Patients show their wristband to a code reader at the front edge of a robot's console, and this cover carries the reader there. Take as datum the line where the console's flat top would meet its front wall, which leans out 1.2° downward; the real edge is rounded to 14 mm, the wall is 3.5 mm thick, two 4.5 mm holes go through the top 60 mm behind the datum and 25 mm to each side of the middle, and a 10 mm hole for the lead goes through the front 20 mm below it. The reader is 21 × 21 × 8 mm and looks straight forward over that hole; free room ends 95 mm to the left, 130 mm to the right, 85 mm below and 230 mm behind. Hands lean on it, it is wiped with disinfectant daily, and 40 are needed a year.

It is a saddle that fits a rounded, leaning edge closely and holds a small module, 40 times a year. Powder-printed nylon needs no tool for that; filler and paint close its surface for wiping.

The underside follows the console at 0.1 mm. The block is 140 mm wide, reaches 74 mm down the front and 170 mm back over the top, and stays inside the room given. Its rim slopes off toward the console all round. On the top it runs out there, so a cloth runs over it; down the front it ends in a step, about 2.5 mm high below and 3 to 6.5 mm at the sides, which the cloth must follow.

The nose is solid, because it holds the reader in a pocket of 21.5 mm square, 5 mm behind the face. A funnel opens from 30 × 24 mm at the reader to about 50 × 31 mm at the face and keeps its view clear. A 10 mm hole leads the cable straight back.

Behind the nose, the cover is a 3 mm shell. Two bosses of 14 mm with M4 inserts stand on the console's holes, so the screws come from inside and none show.

Daily wiping calls for sealed joints. Left open, the joint to the console and the 0.25 mm round the reader would let disinfectant creep in and get inside the console by the lead's hole. Printing strays by about 0.3 mm, so the 0.1 mm joint won't stay shut by its fit alone. The underside is therefore eased where it binds, and the whole rim and the reader's edge are sealed with a polyurethane that stands disinfectant. The rim's bead is laid once the screws are tight, and both beads are smoothed off and cure before the first wiping. To lift the cover or change the reader, its bead is cut and renewed. The front under the reader is plain, because even a small slot there, 14 × 3 mm and 5 mm deep, would hold dirt that a cloth can't reach.

The part in build123d (millimetres):

```python
"""Centre block. The grey saddle over the console's front edge, with the reader's window.

The origin is on the floor under the robot's middle, with -y forward and z up; the brief's datum line lies at y = -234.9, z = 915.
"""

import math
from build123d import *

BOND = 0.1  # gap between the block and the console, sealed with polyurethane all round the rim
SLIP = 0.25  # play on each side of what goes into a printed seat, sealed round the reader's face
HOOD_Z = 768
HOOD_TOP = 915
HOOD_DRAFT = 1.2
HOOD_EDGE = 14
FRONT_Y = -238
BLOCK_W, BLOCK_Y, BLOCK_REAR, BLOCK_Z, BLOCK_TOP, BLOCK_EDGE, BLOCK_SLOPE = 140, -253, -56, 841, 930, 19, 3
BLOCK_FLANK, BLOCK_CORNER, BLOCK_ROUND = 14, 28, 10
READER_Z, READER, READER_SUNK, READER_FUNNEL = 895, (21, 21, 8), 5, ((54, 32), (30, 24))
DIMPLE_R, DIMPLE_AT = 128, (0, BLOCK_Y - 62, BLOCK_TOP + 98)
READER_LEAD, BLOCK_WALL, BLOCK_NOSE = 10, 3, 45
BLOCK_SCREWS = [(-25, -175), (25, -175)]
INSERT_D, INSERT_L, BOSS_R = 5, 6, 7  # M4 heat-set insert and the boss round it
LOW = (Align.CENTER, Align.CENTER, Align.MIN)
HIGH = (Align.CENTER, Align.CENTER, Align.MAX)


def tan(degrees):
    return math.tan(math.radians(degrees))


def forward(x, y, z):
    return Location((x, y, z), (90, 0, 0))


def outer_rim(solid):
    """The edges round the block's face, which looks forward and up."""
    face = [f for f in solid.faces() if abs(f.center().X) < 1 and f.normal_at().dot(Vector(0, -1, 1)) > 0.9]
    return [e for f in face for e in f.edges() if sum(e in other.edges() for other in face) == 1]


def block_body(inset):
    """A soft pad over the console's front edge, whose flanks slope toward the console all round."""
    front, rear, low, top = BLOCK_Y + inset, BLOCK_REAR - inset, BLOCK_Z + inset, BLOCK_TOP - inset
    with BuildPart() as solid:
        with BuildSketch(Plane.YZ) as side:
            Polygon((front, low), (rear, low), (rear, top - (rear - front) * tan(BLOCK_SLOPE)), (front, top), align=None)
            fillet(side.vertices().sort_by(Axis.Y)[-1], BLOCK_EDGE - inset)
        extrude(amount=BLOCK_W / 2 - inset, both=True)
        with BuildSketch(Plane.XZ.offset(-front)):
            with Locations((0, low)):
                RectangleRounded(BLOCK_W - 2 * inset, BLOCK_W, BLOCK_CORNER - inset, align=(Align.CENTER, Align.MIN))
        extrude(amount=front - rear, mode=Mode.INTERSECT)
        fillet([e for e in solid.edges().filter_by(Axis.Z) if e.center().Y > rear - 1], BLOCK_CORNER - inset)
        chamfer(outer_rim(solid), BLOCK_FLANK - inset * (2 - math.sqrt(2)))
        fillet(outer_rim(solid), BLOCK_ROUND - inset)
    return solid.part


with BuildPart() as block:
    add(block_body(0))
    with BuildSketch(Plane.YZ) as hood:
        top = HOOD_TOP + BOND
        Polygon((FRONT_Y - BOND, HOOD_Z), (0, HOOD_Z), (0, top), (FRONT_Y - BOND + (top - HOOD_Z) * tan(HOOD_DRAFT), top), align=None)
        fillet(hood.vertices().group_by(Axis.Y)[-1].sort_by(Axis.X)[0], HOOD_EDGE + BOND)
    extrude(amount=BLOCK_W, both=True, mode=Mode.SUBTRACT)
    with BuildPart(mode=Mode.SUBTRACT):  # hollow behind the nose
        add(block_body(BLOCK_WALL))
        split(bisect_by=Plane.XZ.offset(-FRONT_Y - BLOCK_NOSE), keep=Keep.BOTTOM)
    with Locations(Location(DIMPLE_AT, (0, 0, 90))):
        Sphere(DIMPLE_R, mode=Mode.SUBTRACT)  # thumb dimple
    for size, y in zip(READER_FUNNEL, (BLOCK_Y - 1, BLOCK_Y + READER_SUNK)):
        with BuildSketch(Plane(forward(0, y, READER_Z))):
            RectangleRounded(*size, 3)
    loft(mode=Mode.SUBTRACT)
    with Locations(forward(0, BLOCK_Y, READER_Z)):
        Box(READER[0] + 2 * SLIP, READER[1] + 2 * SLIP, READER_SUNK + READER[2], align=HIGH, mode=Mode.SUBTRACT)
        Cylinder(READER_LEAD / 2, 50, mode=Mode.SUBTRACT)
    with Locations(*[(x, y, HOOD_TOP) for x, y in BLOCK_SCREWS]):
        Cylinder(BOSS_R, INSERT_L + 3, align=LOW)  # bosses that the screws draw onto the hood
        Cylinder(INSERT_D / 2, INSERT_L + 1, align=LOW, mode=Mode.SUBTRACT)

result = block.part
```
